Each pole of a 160 A, 690 V switch opens the circuit at both ends of its fuse, with two copper bridges on one rotor. Datum: the rotor's axis and mid-plane.

- A bridge is two blades, 48 × 10 × 2.5 mm and 3 mm apart, centred 6.5 mm from the mid-plane. The bridges lie on opposite sides, at right angles. Each blade has a notch, 3 × 1.2 mm, halfway along one edge.
- A spring clip, 14 mm long, grips each pair in the middle and stands 1.1 mm past the other edge.
- A cap closes each side, seated 12.2 mm from the mid-plane. Its two 6.66 mm pegs, 7 mm long, stand 11.3 mm from the axis, square to the bridge.
- 21 Nm may pass from cap to cap.
- One bridge's arc must not reach the other.
- Room: radius 28, set by the housing's flat front and rear walls. Above and below, the nearest housing is 30.3 mm from the axis. Arc plates stand 1.6 mm from the mid-plane beyond radius 24.8; fixed contacts, 5 to 8 mm from it, begin at 17.7.
- 80,000 a year.

A disc, 54.6 mm across and 2 mm thick, stands between the two bridges and their arcs. It runs 0.6 mm from the arc plates and, in front and behind, 0.7 mm from the housing. Above and below, the gap to the housing is 3 mm or more, and hot gas can pass round the rim there: a breaking test at 690 V must still show that no arc follows it. The mould parts through it, with one pocket in each half, so there are no slides. Glass-filled PBT takes up little water and keeps its fits.

- Pads 10.2 mm apart guide the blades. Over the middle 14.4 mm the pocket widens to 12.6 mm for the clip.
- A 2.8 mm key enters the notches and stops the blades from sliding lengthwise.
- Ledges on the disc stand 0.15 mm behind the blades and keep them level.
- Arches brace the pocket walls. At radius 16.5 they pass 1.2 mm inside the fixed contacts.
- The pegs carry 21 / (2 × 0.0113) = 930 N each, about 20 MPa on 6.6 × 7 mm.
- One peg hole is 0.4 mm longer towards the axis: it takes up errors in spacing but still carries torque.

CAD program (build123d, mm):

```python
"""Rotor."""

from contextlib import contextmanager
from math import cos, radians, sin
from build123d import *

SIDE = Plane.YZ
CUT = Mode.SUBTRACT
DRAFT = 0.5
WALL = 2
BAR_T = 3
CONTACT_X = 6.5
BLADE_W = 10
BLADE_T = 2.5
LEDGE_GAP = BAR_T / 2 + BLADE_T + 0.15
LEDGE_W = 5
DISC_LEDGE = (16, 20)
KEY_W = 3
KEY_DEEP = 1.2
CLIP_LONG = 14
DISC_R, DISC_T, POCKET_END, CAP_R, CAP_FACE, PEG_AT, PEG_D = 27.3, 2, 13.5, 16.5, 12.2, 11.3, 6.6


@contextmanager
def prism(plane, start, end, mode=Mode.ADD, draft=DRAFT):
    """Extrudes the sketch drawn inside from start to end; it narrows on the way by the draft."""
    root = plane.offset(start)
    with BuildSketch(root, mode=Mode.PRIVATE) as sketch:
        yield
    way = plane.z_dir * (end - start)
    bodies = [Solid.extrude(face, way) for face in sketch.sketch.faces()]
    if draft:
        upright = lambda face: abs(face.normal_at().dot(plane.z_dir)) < 0.01
        bodies = [body.draft(body.faces().filter_by(upright), Plane(root.origin, z_dir=way), draft) for body in bodies]
    add(bodies, mode=mode)


def rect(u0, u1, v0, v1, r=0, mode=Mode.ADD):
    with Locations(((u0 + u1) / 2, (v0 + v1) / 2)):
        if r:
            RectangleRounded(abs(u1 - u0), abs(v1 - v0), r, mode=mode)
        else:
            Rectangle(abs(u1 - u0), abs(v1 - v0), mode=mode)


def rounds(d, *places, mode=Mode.ADD):
    with Locations(*places):
        Circle(d / 2, mode=mode)


def polar(r, angle):
    return r * cos(radians(angle)), r * sin(radians(angle))


edge, rim = BLADE_W / 2 + 0.1, CONTACT_X + BAR_T / 2 + BLADE_T
with BuildPart() as part:
    with prism(SIDE, -DISC_T / 2, DISC_T / 2, draft=0):
        Circle(DISC_R)
    for way, turn in ((1, 0), (-1, 90)):
        bosses = polar(PEG_AT, turn + 90), polar(PEG_AT, turn - 90)
        with prism(SIDE, way * DISC_T / 2, way * rim, draft=2 * DRAFT):  # arches that brace the pocket's walls
            Circle(CAP_R)
            Rectangle(2 * DISC_R, 2 * (edge + 1.2), rotation=turn, mode=CUT)
        with prism(SIDE, way * DISC_T / 2, way * rim):  # the bridge's pocket and its key
            with PolarLocations(0, 2, turn):
                rect(-POCKET_END, POCKET_END, edge + 1.2, edge + 3.2)
                for end in (-1, 1):
                    rect(end * (CLIP_LONG / 2 + 0.2), end * POCKET_END, edge, edge + 2)
            with Locations(Rot(Z=turn)):
                rect(0.1 - KEY_W / 2, KEY_W / 2 - 0.1, KEY_DEEP - edge, -edge - 2)
        with prism(SIDE, way * DISC_T / 2, way * (CONTACT_X - LEDGE_GAP), draft=0), PolarLocations(0, 2, turn):
            rect(*DISC_LEDGE, -LEDGE_W / 2, LEDGE_W / 2)
        with prism(SIDE, way * DISC_T / 2, way * CAP_FACE):
            rounds(PEG_D + 3.2, *bosses)
        with prism(SIDE, way * rim, way * DISC_T / 2, CUT, 2 * DRAFT):  # the hollows under the arches
            Circle(CAP_R - WALL)
            Rectangle(2 * DISC_R, 2 * (edge + 3.2), rotation=turn, mode=CUT)
            rounds(PEG_D + 3.2, *bosses, mode=CUT)
            fillet(vertices(), WALL / 2)
        fillet(part.edges(Select.LAST).filter_by_position(Axis.X, way * DISC_T / 2 - 0.01, way * DISC_T / 2 + 0.01), 0.6)
        with prism(SIDE, way * CAP_FACE, way * DISC_T / 2, CUT):  # a hole and a slot for the cap's pegs
            rounds(PEG_D, polar(PEG_AT, turn + 90))
            with Locations(polar(PEG_AT, turn - 90)):
                SlotOverall(PEG_D + 0.4, PEG_D, rotation=turn + 90)

result = part.part
```
